- Rotating tool in a dust sampling cup. It carries two rubber scrapers and leads the loosened dust to a suction spindle.
- Datum: the scrapers' lower edge, on the spindle's axis; heights in mm.
- Cup: 79.8 bore, roof at 14, with a 24.1 hole round the spindle.
- Spindle: 14.9 outside, 8.5 bore, lower end at 12. Two 2 mm pins stand out at 14.5, to a radius of 9.3.
- A spring, 17.4 across, presses the tool down with 2.4 to 3.3 N. The tool must float up by 4 and rock a little.
- Scrapers: 1.5 thick, 6 high; one from radius -1 to 28, the other opposite, 27 to 39.
- Air: 0.8 L/s. Torque: 0.18 N·m at most, either way.
- A sensor counts turns by a 3 x 2 magnet at radius 24.
- Removed by hand for cleaning. 150 yearly.

Each scraper needs a suction mouth right in front of it, and both mouths must lead to the middle. These hollow, tapering ducts are why I print the bar in PA12 powder, which needs no supports inside.

Each scraper forms the rear wall of its nozzle. The front lip stands 1.2 mm above the scraper's edge. Over 38.6 mm of lip, 0.8 L/s give up to 17 m/s. The bar's radius is 39.2 mm, 0.7 mm clear of the cup.

The socket has a 15.3 mm bore, loose enough on the spindle to rock. Two J-shaped slots take the pins. To remove the bar, you push it up by 5.2 mm, turn it 45° and draw it down. The notches drive it both ways, with 0.18 / (2 x 0.0084) = 11 N on each pin. Running backwards sets their depth: on that side a notch is open below its edge, and holds a round pin only while the pin's middle lies above that edge. Notches 3.5 mm deep would hold up to a lift of 3.5 - 1 = 2.5 mm, and above that the bar could drop off. At 5.2 mm they hold up to 5.2 - 1 = 4.2 mm, which covers the float of 4 mm.

To let the bar rise that far, its top lies 5.4 mm under the cup's roof, and the socket's floor 5.4 mm under the spindle's end. This leaves the ducts only 3.7 mm of height, so I make them 9.9 and 4.9 mm wide. The spring must close by 5.4 mm without going solid, and the sensor must read the magnet from 5.4 mm under the roof; I ask this of their designers.

The scraper slots are 1.7 mm wide. Three pairs of ribs narrow them to 1.14 mm and grip the rubber, so a worn scraper pulls out without tools.

The model, in CadQuery:

```python
"""Tool bar. It turns anticlockwise, seen from above. Each scraper is the rear wall of a nozzle of its own, so that all it loosens reaches the filter.
The spindle's pins lie in the notches of a J-slot bayonet, which let it rise and rock against its spring, and drive it both ways over its whole float.
The origin lies on the spindle's axis, 9 below the scrapers' lower edge: heights here are the brief's plus 9."""

import cadquery as cq

SIDES = (-1, 1)
DOWEL_D = 2
SPINDLE_D = 14.9
DRIVE_PIN_Z = 23.5
SOCKET_Z, SOCKET_BORE, SOCKET_OUT, DRIVE_PIN_R = (15.6, 26), 15.3, 21, 9.3
TOOL_FLOAT = 4
BAYONET_TURN, BAYONET_NOTCH, BAYONET_SLOT = 45, TOOL_FLOAT + DOWEL_D / 2 + 0.2, 19  # the notch holds a round pin over the whole float; the bar is pushed up by the notch's depth before it turns; the slots' width in degrees
BAR_Z, BAR_TOP, BAR_R, BAR_W = 11.5, 17.6, 39.2, 6  # the top can rise by 5.4 to the cup's roof, and the socket's floor to the spindle's end
DUCT_TOP = 16.2
BLADE_Z, BLADE_H, SCRAPER_T = 9, 6, 1.5  # the scrapers' lower edge, height and thickness
INNER_BLADE, RIM_BLADE = (-1, 28), (27, 39)  # from r to r: each sweeps half of the face, and they balance the bar
LIP_Z, THROAT = BLADE_Z + 1.2, (2.1, 3.7)  # 0.8 L/s pass under the two nozzles' lips at 17 m/s
INDEX_R = 24
INDEX_Y = -0.5


def turned(corners, angle=360):
    """The solid that the section (r, z) sweeps about z."""
    return cq.Workplane("XZ").polyline(corners).close().revolve(angle, (0, 0), (0, 1))


def sector(r0, r1, z0, z1, start, end):
    """A piece of a ring, between two angles about z."""
    return turned([(r0, z0), (r1, z0), (r1, z1), (r0, z1)], end - start).rotate((0, 0, 0), (0, 0, 1), start)


def profile(section, x0, x1):
    """The solid that has this section (y, z) from x0 to x1."""
    return cq.Workplane("YZ", origin=(x0, 0, 0)).polyline(section).close().extrude(x1 - x0)


def along_bar(section, plan):
    """The solid that has this section (y, z) along the bar, and this plan."""
    outline = cq.Workplane("XY").polyline(plan).close().extrude(BAR_TOP + 1)
    return profile(section, -BAR_R - 1, BAR_R + 1).intersect(outline)


NOZZLES = [(0, INNER_BLADE, 12, 8.5), (180, RIM_BLADE, 7, RIM_BLADE[0])]  # angle, blade, how far the duct reaches from the scraper's middle, and where it begins to narrow

(y0, y1), (floor, rim_z), slot_top, under, root, wall = THROAT, SOCKET_Z, BLADE_Z + BLADE_H, BAR_Z + 1, -4, 1.3
pin_top, pin_low, half, w = DRIVE_PIN_Z + DOWEL_D / 2, DRIVE_PIN_Z - DOWEL_D / 2 - BAYONET_NOTCH - 0.3, BAYONET_SLOT / 2, SCRAPER_T / 2 + 0.1


def mouth(blade):
    return max(blade[0], 0), min(blade[1], BAR_R - 1.6)


def block(x0, x1, y, z0, z1):
    return cq.Workplane("XY").box(x1 - x0, y - y0, z1 - z0, centered=False).translate((x0, y0, z0))


bar = cq.Workplane("XY", origin=(0, 0, BAR_Z)).rect(2 * BAR_R, BAR_W).extrude(BAR_TOP - BAR_Z)
for angle, blade, wide, narrows in NOZZLES:
    turn, (x0, x1) = ((0, 0, 0), (0, 0, 1), angle), mouth(blade)
    housing = along_bar(
        [(y0, BAR_Z), (y1 + wall, BAR_Z), (wide + wall, BAR_Z + 2), (wide + wall, BAR_TOP), (y0, BAR_TOP)],
        [(root - wall, 0), (x1 + wall, 0), (x1 + wall, y1 + wall), (narrows + 0.5, wide + wall), (root - wall, wide + wall)],
    )
    bar = bar.union(housing.rotate(*turn))
    bar = bar.union(block(x0 - wall, x1 + wall, y1 + wall, LIP_Z, BAR_Z).rotate(*turn))
bar = bar.intersect(cq.Workplane("XY").circle(BAR_R).extrude(BAR_TOP + 1))

socket = cq.Workplane("XY", origin=(0, 0, slot_top - 0.5)).circle(SOCKET_OUT / 2).extrude(rim_z - slot_top + 0.5)
bar = bar.union(socket).cut(
    turned([(0, rim_z), (SOCKET_BORE / 2 + 0.4, rim_z), (SOCKET_BORE / 2, rim_z - 0.4), (SOCKET_BORE / 2, floor), (0, floor)])
)

for angle, blade, wide, narrows in NOZZLES:
    turn, (x0, x1), notch, entry = ((0, 0, 0), (0, 0, 1), angle), mouth(blade), angle + 90, angle + 90 - BAYONET_TURN
    duct = along_bar(
        [(y0, under), (y1, under), (wide, under + 2), (wide, DUCT_TOP), (y0, DUCT_TOP)],
        [(root, 0), (x1, 0), (x1, y1), (narrows, wide), (root, wide)],
    )
    bar = bar.cut(duct.rotate(*turn))
    bar = bar.cut(block(x0, x1, y1, BLADE_Z, under).rotate(*turn))
    for top, start, end in (
        (pin_top, notch - half, notch + half),
        (pin_top - BAYONET_NOTCH, entry, notch),
        (rim_z, entry - half, entry + half),
    ):
        bar = bar.cut(sector(SPINDLE_D / 2, DRIVE_PIN_R + 0.25, pin_low, top, start, end))
    # The scraper's slot has an open mouth, and three pairs of ribs grip the scraper
    slot, middle, length = [(w + 0.4, BAR_Z), (w, BAR_Z + 0.6), (w, slot_top)], sum(blade) / 2, blade[1] - blade[0]
    bar = bar.cut(profile(slot + [(-y, z) for y, z in slot[::-1]], blade[0] - 0.3, blade[1] + 0.3).rotate(*turn))
    for x, s in ((middle + k * length / 3, s) for k in (-1, 0, 1) for s in SIDES):
        rib = [(s * w, BAR_Z + 0.6), (s * (w - 0.28), BAR_Z + 2), (s * (w - 0.28), slot_top), (s * w, slot_top)]
        bar = bar.union(profile(rib, x - 0.75, x + 0.75).rotate(*turn))

bar = bar.cut(cq.Workplane("XY", origin=(INDEX_R, INDEX_Y, BAR_TOP)).circle(3.2 / 2).extrude(-2))

result = bar
```
